Between drinks, a hiker's mouthpiece needs a cover against dust and mud. Distances run along the mouthpiece from the axis of the elbow behind it.

- The mouthpiece is soft silicone. Its cuff is 19.3 mm across, with a groove 18.4 mm across from 19.0 to 20.1, and ends in a front face at 24, between 8.6 and 9.2 mm from the axis. Beyond that it is 17.2 mm across or less, with its tip at 44.
- The cover must not touch the tip or press on the part that is bitten.
- It snaps on, stays on in a pack, and comes off with wet fingers at 25 N or less.
- Air should reach the inside, so that it dries.
- A tether ring, 22.1 mm in bore and 1.6 mm wide, sits round it at 22.6 and must not slip off.
- Outdoors, 0 to 50 °C.
- 100,000 a year, from moulds without collapsing cores.

The cuff is soft, so the cover can be stiff and the snap still gentle. I mould it in PP, with four short beads, each 22° long, at 18.6 mm across. They press the 19.3 mm cuff in by 0.35 mm a side as they pass, then sit in its groove. Beads this shallow also strip off a plain core. I expect it to pull off at 10 to 17 N, to be confirmed by test.

Four inner ribs meet the cuff's front face and stop the cover there, which keeps its closed end 3 mm clear of the tip. The bore is 20.2 mm, so air passes between the beads.

Outside, a groove 22.4 mm across takes the tether's ring between two ridges. The larger, 24.6 mm across, is on the side toward the tip, and backs the ring, so that fingers can pull on the ring and on two low beads further along. An eyelet stands on the closed end.

Two side slides form the groove and the eyelet.

CAD program (CadQuery, mm):

```python
"""Dust cap. Its open end is at z = 0, which lies 18 mm from the elbow's axis; z runs toward the mouthpiece's tip."""

from math import radians, tan
import cadquery as cq

DRAFT = 0.6
PLAY = 0.2
EYE_HOLE = 2.2
EYE_T = 2
SPIGOT_END_X = 23
CUFF_D = 19.3
DUST_X, DUST_L, DUST_D, DUST_BORE, DUST_END_T, DUST_CORNER = 18, 30.5, 22.4, 20.2, 1.4, 4
DUST_RIDGE_D, DUST_BEADS_Z, DUST_RIBS, DUST_RIB_W, DUST_RIB_R = 24.6, (11.5, 22.5), 4, 0.9, 8.6
DUST_SNAP_D, DUST_SNAP_Z, DUST_SNAP_ARC = 18.6, 2.4, 22
DUST_EYE_D = 11
DUST_EYE_OUT = 5
TETHER_T = 1.6
TETHER_X = 22.6


def lean(height, angle=DRAFT):
    return height * tan(radians(angle))


def turned(outline, arc=360):
    """Revolves an outline of (diameter, height) about the z axis."""
    points = [(d / 2, z) for d, z in outline]
    return cq.Workplane("XZ").polyline(points).close().revolve(arc, (0, 0, 0), (0, 1, 0))


def dust_hollow():
    deep, stop = DUST_L - DUST_END_T, SPIGOT_END_X + 1 - DUST_X
    hollow = turned([(0, 0), (DUST_BORE + 0.5, 0), (DUST_BORE, 1), (DUST_BORE - 2 * lean(deep), deep), (0, deep)])
    hollow = hollow.edges("%CIRCLE").edges(">Z").fillet(DUST_CORNER - DUST_END_T)

    # ribs whose ends stop it on the cuff
    rib_l = DUST_D / 2 - DUST_RIB_R
    rib_body = (
        cq.Workplane("XY", origin=(DUST_RIB_R + rib_l / 2, 0, stop))
        .rect(rib_l, DUST_RIB_W)
        .workplane(offset=DUST_L)
        .rect(rib_l + 2 * lean(DUST_L), DUST_RIB_W + 2 * lean(DUST_L))
        .loft()
    )
    for rib in range(DUST_RIBS):
        hollow = hollow.cut(rib_body.rotate((0, 0, 0), (0, 0, 1), (rib + 0.5) * 360 / DUST_RIBS))

    # between them, lands with a bead that snaps into the cuff's groove and lets air pass
    land = turned([(DUST_D, 0), (DUST_BORE + 0.6, 0), (DUST_SNAP_D, DUST_SNAP_Z - 0.7), (DUST_SNAP_D, DUST_SNAP_Z), (CUFF_D + PLAY, DUST_SNAP_Z + 0.5),
                   (CUFF_D + PLAY - 2 * lean(deep), deep), (DUST_D, deep)], DUST_SNAP_ARC)
    for rib in range(DUST_RIBS):
        hollow = hollow.cut(land.rotate((0, 0, 0), (0, 0, 1), rib * 360 / DUST_RIBS - DUST_SNAP_ARC / 2))
    return hollow


ring = TETHER_X - DUST_X
cap = turned([(0, 0), (DUST_D - 0.4, 0), (DUST_RIDGE_D - 1, ring - TETHER_T / 2 - 0.5), (DUST_RIDGE_D - 1, ring - TETHER_T / 2 - 0.1),
              (DUST_D, ring - TETHER_T / 2), (DUST_D, ring + TETHER_T / 2), (DUST_RIDGE_D, ring + TETHER_T / 2 + 0.1),
              (DUST_RIDGE_D, ring + TETHER_T), (DUST_D, ring + 2 * TETHER_T), (DUST_D, DUST_L - 0.3), (0, DUST_L)])
cap = cap.edges("%CIRCLE").edges(">Z").fillet(DUST_CORNER)
for z in DUST_BEADS_Z:
    cap = cap.union(cq.Workplane(obj=cq.Solid.makeTorus(DUST_D / 2 - 0.3, 0.5, cq.Vector(0, 0, z), cq.Vector(0, 0, 1))))
eye = (
    cq.Workplane("XZ")
    .moveTo(0, DUST_L + DUST_EYE_OUT - DUST_EYE_D / 2)
    .circle(DUST_EYE_D / 2)
    .moveTo(0, DUST_L + EYE_HOLE / 2 + 0.6)
    .circle(EYE_HOLE / 2)
    .extrude(EYE_T / 2, both=True)
)
cap = cap.union(eye).cut(dust_hollow())

result = cap
```
